Under a cleaning robot hangs a flat water tank that wets a cloth. This part is the tank's floor and the cloth's backing.

Datum: the robot's centre, y forward, in mm.

- The tank's outline per side: (96, 11), (95.5, −74), (158, −74), (151, −118), with radii 1, 19.5, 19.5 and 49.5, then an arc of radius 205.5 to (0, −181.5). The upper half has a wall about 2.2 thick and a notch at the front middle, 34 wide at the edge, 22 at its bottom and 6 deep. It goes round a latch of the robot, which ends 2.4 above the floor's lower face.
- Hook tapes of 186 × 25 at y = −3.5 and −143, and of 60 × 25 with 10 mm corners at (±118, −88.5). Hook and loop together are 1.2 thick.
- The cloth must lie no more than 0.5 below the floor's face.
- Rubber wick plugs at (±60, −105): body 8.5 across, flange 11 across and 0.8 thick.
- Water must flow out by the wicks only, and air must get in.
- The robot leans on the cloth with about 4 N.
- 50,000 a year.

The floor is a plain ABS plate, 2 mm thick, of the same plastic as the upper half so that the two can be welded watertight. A ridge 1 mm high and 1.2 mm wide runs just inside the upper half's wall, with about 0.15 mm of play. It places the plate for welding and follows the notch, while the plate itself runs straight across.

The tapes would hold the cloth 1.2 mm away, so they are sunk. Four recesses 1 mm deep leave the cloth 0.2 mm from the plate, and the whole plate backs it when the robot leans on it. Each recess is 0.3 mm larger than its tape all round, which guides the tape by hand.

The plugs press into 8 mm holes, 0.5 mm smaller than their bodies, and their flanges lie flush in seats 0.8 mm deep. The plate has no other holes. An air hole in it would lie under the water with the cloth pressed against it, so the wet cloth would draw water through it and shut out the air, and water would not flow out by the wicks only. Air has to come in from above as water leaves. The designer of the upper half is therefore asked for a 1 mm hole in its roof, at (20, −168), where it is above the water and the robot's underside stands clear of it. The tank can't do without that hole, since the plate lets in no air.

All features draw straight. The mould feeds the underside, where the cloth hides the mark.

CAD program (build123d, mm):

```python
"""Tank base, drawn with the robot on its top: z runs from the robot's top face toward the ground, and +x is the robot's left."""

from math import acos, sin, tan
from build123d import *

DRAFT = 0.5
LATCH_X = 8
LATCH_Y = 6.7
CLOTH_HALF = [(101.5, 16.5, 3), (101, -68.5, 14), (164.5, -68.5, 25), (156, -120.5, 55)]
CLOTH_TAIL = (0, -251.4, 211)
TANK_INSET = 5.5
TANK_WALL = 2
TANK_Z = 85.8
TAPE_SINK = 1
PLUG_SINK = 0.8
WICK_AT = (60, -105)
TAPE, TAPES_Y = (186, 25, 1), (-3.5, -143)  # length, width and corner; along the front and the rear edge
WING_TAPE, WING_TAPE_AT = (60, 25, 10), (118, -88.5)  # along each wing's leading edge
VIA = None  # marks the middle point of an arc in an outline


def outline(points):
    """A face through (x, y) corners; (x, y, r) is a rounded corner, (x, y, VIA) the middle of an arc."""
    run = []
    for k, point in enumerate(points):
        here = Vector(point[:2])
        if len(point) == 2 or point[2] is VIA:
            run.append((here, len(point) == 3))
            continue
        back, on = ((Vector(points[(k + step) % len(points)][:2]) - here).normalized() for step in (-1, 1))
        half = acos(back.dot(on)) / 2
        reach, crown = point[2] / tan(half), point[2] / sin(half) - point[2]
        run += [(here + back * reach, False), (here + (back + on).normalized() * crown, True), (here + on * reach, False)]
    edges = []
    for k, (here, middle) in enumerate(run):
        after, after_is_middle = run[(k + 1) % len(run)]
        if middle:
            edges.append(Edge.make_three_point_arc(run[k - 1][0], here, after))
        elif not after_is_middle and (after - here).length > 1e-6:
            edges.append(Edge.make_line(here, after))
    face = Face(Wire(edges))
    return face if face.normal_at().Z > 0 else outline(points[::-1])


def corners(x0, x1, y0, y1, r=0):
    return [(x, y, r) if r else (x, y) for x, y in ((x0, y0), (x1, y0), (x1, y1), (x0, y1))]


def rect(x0, x1, y0, y1, r=0):
    return outline(corners(x0, x1, y0, y1, r))


def patch(w, h, r=0, at=(0, 0)):
    return rect(at[0] - w / 2, at[0] + w / 2, at[1] - h / 2, at[1] + h / 2, r)


def disc(r, at=(0, 0)):
    return Face(Wire.make_circle(r, Plane((*at, 0))))


def grown(points, by):
    """The corners of an anticlockwise outline, moved outward."""
    out = []
    for k, point in enumerate(points):
        here = Vector(point[:2])
        come, go = (here - Vector(points[k - 1][:2])).normalized(), (Vector(points[(k + 1) % len(points)][:2]) - here).normalized()
        moved = here + Vector(come.Y + go.Y, -come.X - go.X) * (by / (1 + come.dot(go)))
        out.append((moved.X, moved.Y, *(max(r + by * (1 if come.cross(go).Z > 0 else -1), 1) for r in point[2:])))
    return out


def both(items):
    """Points or faces of the left side, with their mirror images."""
    items = items if isinstance(items, list) else [items]
    if isinstance(items[0], Face):
        marks = lambda edge: [(edge @ 0,), (edge @ 0.5, VIA)] if edge.geom_type is GeomType.CIRCLE else [(edge @ 0,)]
        return items + [outline([(-at.X, at.Y, *via) for edge in face.outer_wire().order_edges() for at, *via in marks(edge)]) for face in items]
    return items + [(-x, *rest) for x, *rest in items]


def mirrored(half):
    """An outline that is symmetric about x = 0, from its half."""
    return half + [(-x, *rest) for x, *rest in reversed(half) if x]


def pad(faces, z0, z1, draft=DRAFT, mode=Mode.ADD, plane=Plane.XY):
    """Extrudes from z0, where the outline is true, to z1, narrowing by the draft."""
    faces = faces if isinstance(faces, list) else [faces]
    solids = [extrude(face, amount=abs(z1 - z0), taper=draft, mode=Mode.PRIVATE).solid() for face in faces]
    return add([plane.location * Pos(0, 0, z0) * (solid if z1 > z0 else solid.mirror(Plane.XY)) for solid in solids], mode=mode)


def pocket(faces, z0, z1, draft=DRAFT, plane=Plane.XY):
    return pad(faces, z0, z1, draft, Mode.SUBTRACT, plane)


CLOTH_EDGE = mirrored([*CLOTH_HALF, CLOTH_TAIL])[::-1]
TANK = grown(CLOTH_EDGE, -TANK_INSET)
NOTCHED_TANK = TANK + mirrored([(LATCH_X + 9, TANK[0][1], 4), (LATCH_X + 3, LATCH_Y - 1.7, 4)])  # with the upper half's notch, round the robot's latch
TAPE_Z, PLUG_SEAT_Z = TANK_Z - TAPE_SINK, TANK_Z - PLUG_SINK

rim = TANK_Z - TANK_WALL
with BuildPart() as part:
    pad(outline(grown(NOTCHED_TANK, -TANK_WALL - 0.35)), rim, rim - 1, 0)
    pocket(outline(grown(NOTCHED_TANK, -TANK_WALL - 1.55)), rim, rim - 1, 0)
    pad(outline(TANK), rim, TANK_Z, 0)
    tapes = [(TAPE, (0, y)) for y in TAPES_Y] + [(WING_TAPE, at) for at in both(WING_TAPE_AT)]
    pocket([patch(length + 0.6, width + 0.6, r + 0.3, at) for (length, width, r), at in tapes], TANK_Z, TAPE_Z, 0)
    pocket([disc(5.8, at) for at in both(WICK_AT)], TANK_Z, PLUG_SEAT_Z, 0)
    pocket([disc(4, at) for at in both(WICK_AT)], rim, TANK_Z, 0)  # wicks only: air comes in through the upper half's roof

result = part.part
```
